One jaw of a crusher is a fork: a 40 mm jaw plate with a hub plate welded on each side. This is the lower hub plate. x runs from the line on which the jaws close, y from the pivot, negative towards the tips; depths are from the jaw plate's lower face.

- Pivot: a bush of 100 mm outside diameter, loaded with up to 180 kN.
- Thrust faces at depths of 3.5 and 36.5 mm, flat out to 73 mm radius, which is as far as the dust ring on the other jaw's hub bears.
- The other jaw's hub, 75 mm in radius, is slid into the fork from the closing side.
- The jaw plate's back edge runs from (86, 30) to (178, -36). Tooth fittings begin at y = -240.
- Cut bars drop on this side: from y = -100 to the tips, keep 60 mm clear of the closing line.
- It must last 250,000 full bites among rubble.
- 150 a year.

Rubble scrapes along it, so I use 40 mm wear plate of 450 HB, plasma-cut and milled. Round the pivot both faces are milled down by 3.5 mm, which leaves 33 mm between the thrust faces. The hub has 25 mm of metal round the bush, and 180 kN presses its bore with about 60 MPa.

The front edge leaves the hub on a tangent and turns in a 60 mm radius to x = 78, so offcuts fall free and no sharp corner starts a crack.

The weld to the jaw sets the life. A 15 mm bevel under an 8 mm fillet gives a throat of 18.6 mm, against 8 mm for the fillet alone. The front edge has no bevel, so there the throat is only the fillet's 8 mm. Along the back the edge is flush with the jaw and has no room for a fillet, so the bevel runs on there for 70 mm.

A 1.5 mm lead-in on the closing side guides the other hub in. Five 6.5 mm holes screw the plate to the mill's table.

The model, in CadQuery:

```python
"""Lower hub plate. Cut back, so that offcuts fall out."""

import math
import cadquery as cq

LEAD = 1  # lead-in chamfer of bores, spigots and pins
JAW_T, HUB_R, HUB_BORE = 40, 75, 100
SEAT_X = 62
HUB_BACK = (44, 60)  # where the jaw's back leaves the hub
HUB_PLATE_X, HUB_PLATE_Y, HUB_PLATE_BACK, RELIEF_X = 150, -226, -16, 78
HUB_BEVEL, HUB_BEVEL_BACK = 15, 70  # a hub plate's seam is bevelled at 45 degrees and welded full: its size, and how far it runs on along the back
RELIEF_BLEND = 60  # the lower hub plate's front edge leaves the hub on a tangent, and turns in one sweep
EASE, EASE_R = 3.5, 90  # both faces of a hub plate are milled down round the pivot
FLOOR_R = 4
FORK_LEAD, FORK_MOUTH = 1.5, (65, 250)  # lead-in for the left jaw's hub, and the angles between which it runs
CLAMP_D, HUB_CLAMP_R, HUB_CLAMP_AT, LOWER_CLAMPS = 6.5, 80, (-50, -23, 4), [(114, -100), (114, -190)]


def turned(point, degrees):
    """A point of the plane, turned about the origin."""
    c, s = math.cos(math.radians(degrees)), math.sin(math.radians(degrees))
    return (point[0] * c - point[1] * s, point[0] * s + point[1] * c)


HUB_CLAMPS = [turned((HUB_CLAMP_R, 0), angle) for angle in HUB_CLAMP_AT]

# the back edge runs straight from its corner until it meets the hub's circle
back_corner = cq.Vector(HUB_PLATE_X, HUB_PLATE_BACK)
back = (cq.Vector(*HUB_BACK) - back_corner).normalized()
along = back_corner.dot(back)
on_hub = back_corner + back * (-along - math.sqrt(along**2 - back_corner.dot(back_corner) + HUB_R**2))


def hub_seam():
    """The corners of a hub plate's weld, 1 mm off its walls, from the teeth's seat round to the back."""
    corner = cq.Vector(HUB_PLATE_X + 1, HUB_PLATE_BACK + (back.y - 1) / back.x)
    return [
        cq.Vector(SEAT_X, HUB_PLATE_Y - 1),
        cq.Vector(HUB_PLATE_X + 1, HUB_PLATE_Y - 1),
        corner,
        corner + back * HUB_BEVEL_BACK,
    ]


plate = (
    cq.Workplane("XY")
    .moveTo(0, -HUB_R)
    .lineTo(RELIEF_X, -HUB_R)
    .lineTo(RELIEF_X, HUB_PLATE_Y)
    .lineTo(HUB_PLATE_X, HUB_PLATE_Y)
    .lineTo(HUB_PLATE_X, HUB_PLATE_BACK)
    .lineTo(on_hub.x, on_hub.y)
    .threePointArc((-HUB_R, 0), (0, -HUB_R))
    .close()
    .extrude(-JAW_T)
)
for x, y, radius in [
    (RELIEF_X, -HUB_R, RELIEF_BLEND),
    (RELIEF_X, HUB_PLATE_Y, 12),
    (HUB_PLATE_X, HUB_PLATE_Y, 12),
    (HUB_PLATE_X, HUB_PLATE_BACK, 10),
]:
    corner_edge = cq.selectors.NearestToPointSelector((x, y, -JAW_T / 2))
    plate = plate.edges("|Z").edges(corner_edge).fillet(radius)

# what a bull-nose cutter takes out of both faces
ease = (
    cq.Workplane("XY", origin=(0, 0, -EASE))
    .circle(EASE_R)
    .extrude(JAW_T)
    .faces("<Z")
    .edges()
    .fillet(FLOOR_R)
)
plate = plate.cut(ease).cut(ease.mirror("XY", (0, 0, -JAW_T / 2)))

plate = (
    plate.pushPoints([(0, 0)])
    .hole(HUB_BORE)
    .edges(cq.selectors.NearestToPointSelector((0, 0, EASE - JAW_T)))
    .chamfer(LEAD)
)

# lead-in for the left jaw's hub
start, end = FORK_MOUTH
fork_lead = (
    cq.Workplane("XZ")
    .polyline([
        (HUB_R - FORK_LEAD - 1, 1 - EASE),
        (HUB_R + 1, 1 - EASE),
        (HUB_R + 1, -EASE - FORK_LEAD - 1),
    ])
    .close()
    .revolve(end - start, (0, 0, 0), (0, 1, 0))
    .rotate((0, 0, 0), (0, 0, 1), start)
)
plate = plate.cut(fork_lead)
for angle in FORK_MOUTH:  # where it runs out
    tip = cq.Vector(*turned((HUB_R + 1, 0), angle), -EASE - FORK_LEAD - 1)
    plate = plate.cut(cq.Workplane(obj=cq.Solid.makeCone(0, FORK_LEAD + 2, FORK_LEAD + 2, tip)))

# the weld's bevel
seam, bevel = hub_seam(), HUB_BEVEL + 1
for a, b in zip(seam, seam[1:]):
    groove = (
        cq.Workplane(cq.Plane(origin=a, xDir=(0, 0, -1), normal=b - a))
        .polyline([(0, -bevel), (bevel, 0), (0, bevel)])
        .close()
        .extrude((b - a).Length)
    )
    plate = plate.cut(groove)
run_out = cq.Solid.makeCone(0, bevel, bevel, seam[-1] - cq.Vector(0, 0, bevel))  # where it runs out
plate = plate.cut(cq.Workplane(obj=run_out))

result = plate.pushPoints(HUB_CLAMPS + LOWER_CLAMPS).hole(CLAMP_D)
```
